We need the bin of a medicine drawer, three a year, holding up to 40 N of boxes and bottles. It must wipe clean, with no seams or sharp inside corners.

Datum: the underside of the drawer's flat ABS frame, on the drawer's middle line. The bin hangs under that frame, whose opening is 356 mm wide and 362 mm long with 24 mm corners. Bars under the frame leave 195 mm free on either side of the middle line. Behind the opening, 24 mm are free up to a fixed wall. The drawer slides out over a fixed bar 92 mm below the frame.

The handle's two brackets lean on the front wall from outside, with 2.9 mm screws at 88 mm either side of the middle and 66 mm down. They pass on part of a 100 N pull.

A seamless tray with round corners is what vacuum forming does well, and a plain male tool is cheap enough for three a year. The bin is formed from 3 mm ABS, which thins to about 1.8 mm in the walls and cements to the ABS frame.

Forming asks for draft, so the walls lean in by 4°. The floor edge has a 10 mm radius, which also lets a cloth reach all of the floor. The inside is 83 mm deep, about 10 litres. The outside ends 85 mm down, leaving 7 mm over the fixed bar for the floor's sag under load.

A 16 mm flange runs all round and is cemented under the frame. It ends at 194 mm from the middle line, 1 mm clear of the bars. The front wall has two 3.2 mm holes for the handle's screws, drilled in a jig square to the leaning wall.

The bin's mouth is rounded by 5 mm, and the frame's edge overhangs that rounding. Left open, this would be a groove all round, 4.7 mm deep and about 3 mm high at the frame's edge, where no cloth reaches, and the drawer would miss the need for no seams. So once the bin is cemented in, the groove is filled with neutral-cure sanitary silicone, smoothed flush with the frame's edge and the wall. That takes about 6 ml, which cures for two days before the drawer is used.

The model, in FreeCAD:

```python
"""Drawer bin. z = 0 is the frame's underside and x = 0 the middle line; y runs to the rear, and the frame's opening begins at y = 22.

DRAWER_RIM_H, GUSSET_SCREW_H and the height in bin_front count from a level 636 mm below the frame's underside.
"""

import math
import FreeCAD as App
import Part
from FreeCAD import Vector

CLEAR = {2.5: 2.9, 2.9: 3.2, 3.5: 3.9, 4: 4.5, 4.2: 4.5, 6: 6.6}
DRAWER_RIM_H = 636
GUSSET_X = 88
GUSSET_SCREW_H = 570
BIN_W, BIN_YS, BIN_DEPTH, BIN_WALL, BIN_FLANGE, BIN_DRAFT = 356, (22, 384), 83, 1.8, 16, 4
UP = Vector(0, 0, 1)
SIDES = (1, -1)  # right, left


def polar(r, degrees):
    return r * math.cos(math.radians(degrees)), r * math.sin(math.radians(degrees))


def pan_tool(plan, depth, draft, edge, lip, thick, margin):
    """A tray's forming tool, hanging under z = 0 from its plate and grown by thick."""
    angle = math.radians(draft)
    bottom = -depth - thick
    grow = thick / math.cos(angle)
    tool = Part.makeLoft([plan(grow, 0), plan(grow + bottom * math.tan(angle), bottom)], True, True)
    tool = tool.makeFillet(edge + thick, [e for e in tool.Edges if e.CenterOfMass.z < bottom + 0.1])
    size = plan(0, 0).BoundBox
    plate = Part.makeBox(size.XLength + 2 * margin, size.YLength + 2 * margin, 20,
                         Vector(size.XMin - margin, size.YMin - margin, -thick))
    tool = tool.fuse(plate).removeSplitter()
    # the plate's underside is the only face with an inner wire
    underside = next(f for f in tool.Faces if len(f.Wires) == 2)
    mouth = min(underside.Wires, key=lambda w: w.BoundBox.XLength)
    return tool.makeFillet(lip - thick, mouth.Edges)


def bin_front(h):
    """The inside of the bin's front wall at this height."""
    return BIN_YS[0] + (DRAWER_RIM_H - h) * math.tan(math.radians(BIN_DRAFT))


GUSSET_SCREWS = [Vector(s * GUSSET_X, bin_front(GUSSET_SCREW_H), GUSSET_SCREW_H) for s in SIDES]


def bin_plan(grow, z):
    """The bin's rounded outline at height z, grown by this much."""
    corner = 24
    r = corner + grow
    x = BIN_W / 2 - corner
    y0, y1 = BIN_YS[0] + corner, BIN_YS[1] - corner
    return Part.Wire([
        Part.makeLine(Vector(-x, y0 - r, z), Vector(x, y0 - r, z)),
        Part.makeCircle(r, Vector(x, y0, z), UP, 270, 360),
        Part.makeLine(Vector(x + r, y0, z), Vector(x + r, y1, z)),
        Part.makeCircle(r, Vector(x, y1, z), UP, 0, 90),
        Part.makeLine(Vector(x, y1 + r, z), Vector(-x, y1 + r, z)),
        Part.makeCircle(r, Vector(-x, y1, z), UP, 90, 180),
        Part.makeLine(Vector(-x - r, y1, z), Vector(-x - r, y0, z)),
        Part.makeCircle(r, Vector(-x, y0, z), UP, 180, 270),
    ])


def bin_tool(thick, margin=50):
    return pan_tool(bin_plan, BIN_DEPTH, BIN_DRAFT, 10, 5, thick, margin)  # silicone fills the mouth's rounding under the frame


part = bin_tool(BIN_WALL, BIN_FLANGE).cut(bin_tool(0))
normal = Vector(0, *polar(1, BIN_DRAFT))
for at in GUSSET_SCREWS:
    start = at - UP * DRAWER_RIM_H - normal * (2 * BIN_WALL)
    part = part.cut(Part.makeCylinder(CLEAR[2.9] / 2, 4 * BIN_WALL, start, normal))

result = part
Part.show(result)
```
